- The piece closes the open end of a toothed belt pulley in a robot's wrist: it keeps the belt on and the pulley on its shaft.
- Datum: the pulley's outer end face, on the shaft axis.
- Pulley: 37 mm across the teeth, 14 mm bore. Its toothed face is 9.5 mm wide, with a fixed flange of 43 mm diameter at the far side.
- Belt: 8 mm wide; its back runs at 40.5 mm diameter.
- Shaft: its end lies 0.5 or 1.5 mm below the datum, depending on the shaft, with a central M5 thread.
- Room: a cover's inner face is 3.8 mm above the datum, with a relief 20 mm wide and 1.5 mm deep at the centre.
- Load: light side rub from the belt at up to 3,200 rpm; no axial drive force.
- Two per arm, 800 a year.

A loose flange lets the belt go on from the open end, after the pulley is in place. The belt only rubs against it, so a flat ring of 1.5 mm DC01 will do, laser-cut and zinc-plated.

At 43 mm diameter it matches the fixed flange and stands 1.25 mm above the belt's back all round. Its thickness leaves 2.3 mm to the cover. The 5.5 mm hole clears an M5 screw in the shaft end and centres the disc within 0.25 mm, which is close enough for a guide flange.

The disc rests on the pulley and bridges a gap of up to 1.5 mm over the shaft end. A hard-tightened screw would dish it, so the screw is tightened lightly and secured with thread locker.

The model, in OpenSCAD:

```openscad
// Pulley disc.

$fn = 192;

clearance_m5 = 5.5;  // ISO 273 medium
pulley_flange_r = 21.5;
pulley_disc = [clearance_m5, 2 * pulley_flange_r, 1.5];
eps = 0.01;

module disc(bore, outside, thick) {
    difference() {
        cylinder(h = thick, d = outside);
        translate([0, 0, -eps])
            cylinder(h = thick + 2 * eps, d = bore);
    }
}

disc(pulley_disc[0], pulley_disc[1], pulley_disc[2]);
```
